- Drives both chains of a fruit conveyor.
- Datum: the shaft's middle; distances run along it.
- Two sprockets, 30 mm bore, hubs 52 mm long with their inner faces at ±124. Each has a keyway in line with a tooth. The chains carry common axles, so the teeth must stay in phase.
- Two flange bearings, 25 mm bore, their rings from 207 to 241 on each side.
- On one side only, a gearmotor with a 25 mm hollow shaft, from 249 to 337.
- All keys are 8 × 7 × 50 mm.
- Torque 60 Nm, peak 90 Nm.
- Wet food area.
- One per conveyor, 15 a year.

The bores set the diameters, so the shaft steps down from the middle: 35, 30, then 25 mm. It is turned from 304 bar. The middle 248 mm stays full size, and its two ends are the shoulders that place the sprockets.

The 30 mm seats run out to 206.8 mm, where a second shoulder stops each bearing ring. The journals end at 244 mm on the plain side and at 345 mm on the motor's side, just past the gearmotor.

The thinnest loaded section is the 25 mm journal under the gearmotor. At 90 Nm it sees 16 × 90,000 / (π × 25³) = 29 MPa of shear, and more at the keyway, which 304 carries.

All three keyways are 4 mm deep and lie in one line. They are milled in a single set-up, so the two sprockets' teeth line up without adjustment.

The part in OpenSCAD (millimetres):

```openscad
// Sprocket drive shaft.

$fn = 96;

SIDE_T = 4.76;
SPAN = 400;  // between the conveyor's side plates
SHAFT_D = 30;
JOURNAL_D = 25;
JOURNAL_END = 244;
DRIVE_END = 345;
// DIN 6885
DRIVE_KEY_W = 8;
DRIVE_KEY_H = 7;
DRIVE_KEY_L = 50;
DRIVE_KEY_AT = 292;
DRIVE_KEY_SEAT = 4;
UNIT_RING_FROM = 2;
CHAIN_Y = 170;
SPROCKET_T = 12;
SPROCKET_HUB_L = 52;
COLLAR_D = 35;
OUTSIDE = SPAN / 2 + SIDE_T;

SHOULDER = OUTSIDE + UNIT_RING_FROM;
COLLAR_AT = CHAIN_Y + SPROCKET_T / 2 - SPROCKET_HUB_L;
SPROCKET_KEY_AT = COLLAR_AT + SPROCKET_HUB_L / 2;

// The half section of the shaft, as (radius, z) corners; a sprocket stands against each side of the collar.
module half_section() {
    r = JOURNAL_D / 2 - 0.01;
    polygon([
        [0, DRIVE_END],
        [r - 1, DRIVE_END],
        [r, DRIVE_END - 1],
        [r, SHOULDER],
        [SHAFT_D / 2, SHOULDER],
        [SHAFT_D / 2, COLLAR_AT],
        [COLLAR_D / 2, COLLAR_AT],
        [COLLAR_D / 2, -COLLAR_AT],
        [SHAFT_D / 2, -COLLAR_AT],
        [SHAFT_D / 2, -SHOULDER],
        [r, -SHOULDER],
        [r, -JOURNAL_END + 1],
        [r - 1, -JOURNAL_END],
        [0, -JOURNAL_END]
    ]);
}

module key_outline() {
    hull()
        for (s = [1, -1])
            translate([0, s * (DRIVE_KEY_L - DRIVE_KEY_W) / 2])
                circle(d = DRIVE_KEY_W);
}

// A keyway in a shaft of diameter d, centred at height z.
module keyway(d, z) {
    translate([d / 2 - DRIVE_KEY_SEAT, 0, z])
        rotate([90, 0, 90])
            linear_extrude(DRIVE_KEY_H)
                key_outline();
}

difference() {
    rotate_extrude()
        half_section();

    // They lie in one line, so that the teeth of a shaft's two sprockets do.
    keyway(JOURNAL_D, DRIVE_KEY_AT);
    for (s = [1, -1])
        keyway(SHAFT_D, s * SPROCKET_KEY_AT);
}
```
